Foam blocks grip a titanium frame from outside, and we need a soft layer between them, 8 pieces a year.

The bar underneath is 2,100 long and 30 wide, and ends in weld fillets that need 14 mm at each end. From its middle, M10 bolts pass through at −977, −776, −648, −501, −374, −53, 176, 386, 560, 706, 852 and 999. At each bolt a 40 x 30 plastic spacer lies between your part and the foam. The spacers are picked from 0.25 to 4 thick to suit the frame, and the nominal gap from bar to foam is 5 at the upper bar and 5.5 at the lower one, where the bolts draw the spare 0.5 shut.

Each bolt pulls with about 1,250 N. A block's jaw is 280 high and closes on two such bars; at 2,000 m the foam shrinks by 0.5%. It all stands in sea water.

The shrinkage sets the thickness. A 280 jaw closes by 1.4 at depth, so each of its two beds must give 0.7. In 3 mm of rubber that is 23%, which it recovers from, and a 2 mm spacer fills the rest of the upper bar's gap of 5. At the lower bar it leaves 0.5, which lets the block slide on.

Under a spacer the bolt's 1,250 N spreads over 40 × 30 less the hole, about 1,090 mm², so the rubber carries 1.1 MPa on deck. At depth the closing jaw sets the load instead: under a spacer, rubber of 50 Shore A has a modulus of about 16 MPa in compression, so 23% takes up to about 4 MPa. The foam already bears 5 MPa under the bolts' heads, so it stands this too.

The strip is as wide as the bar and 2,068 long, which stops it 16 short of each end, clear of the fillets. Twelve holes of 12 let the M10 bolts through without pinching the rubber. One continuous strip keeps all the holes in register while it is glued down. Laser cutting from sheet needs no die, which eight pieces a year wouldn't repay.

The model, in build123d:

```python
"""Bed strip."""

from collections import namedtuple
from functools import cache
from build123d import *

SEAM = 4  # gap between blocks: the hull floods and drains through it
LOOSE_HOLE = 12  # lets an M10 bolt through
SIDE_BOLTS_X = (919, 1120, 1248, 1395, 1522, 1843, 2072, 2282, 2456, 2602, 2748, 2895)
WELD_ROOM = 14
PLATE = 20
BULKHEADS_X = (836, 2956)
MID_X, SPAN = sum(BULKHEADS_X) / 2, BULKHEADS_X[1] - BULKHEADS_X[0] - PLATE
STRINGER, BED_T = (30, 20), 3  # a rubber bed on each takes up the foam's shrinking at depth
PITCH = {3: 0.5, 4: 0.7, 5: 0.8, 6: 1, 8: 1.25, 10: 1.5, 12: 1.75}
TAP_DRILL = {3: 2.5, 4: 3.3, 5: 4.2, 6: 5, 8: 6.8, 10: 8.5, 12: 10.2, 20: 18.5, 24: 22.5}  # M20 and M24 are of 1.5 pitch
Z = Vector(0, 0, 1)
Drilling = namedtuple("Drilling", "at along d depth blind tap pitch thread sink ream", defaults=(False, 0, 0, 0, 0, False))


def tapped(at, along, m, thread, blind=False, pitch=None):
    pitch = pitch or PITCH[m]
    return Drilling(Vector(at), along, TAP_DRILL[m], thread + 3 * pitch * blind, blind, m, pitch, thread)


RELIEF_REACH = WELD_ROOM + SEAM / 2
STRINGER_HOLES = [tapped((x - MID_X, 0, STRINGER[1] / 2), -Z, 10, STRINGER[1]) for x in SIDE_BOLTS_X]


def bed_outline():
    with BuildSketch() as outline:
        Rectangle(SPAN - 2 * RELIEF_REACH, STRINGER[0])
        with Locations([(h.at.X, 0) for h in STRINGER_HOLES]):
            Circle(LOOSE_HOLE / 2, mode=Mode.SUBTRACT)
    return outline.sketch


@cache
def make_bed_strip():
    with BuildPart() as strip:
        extrude(bed_outline(), BED_T)
    return strip.part


result = make_bed_strip()
```
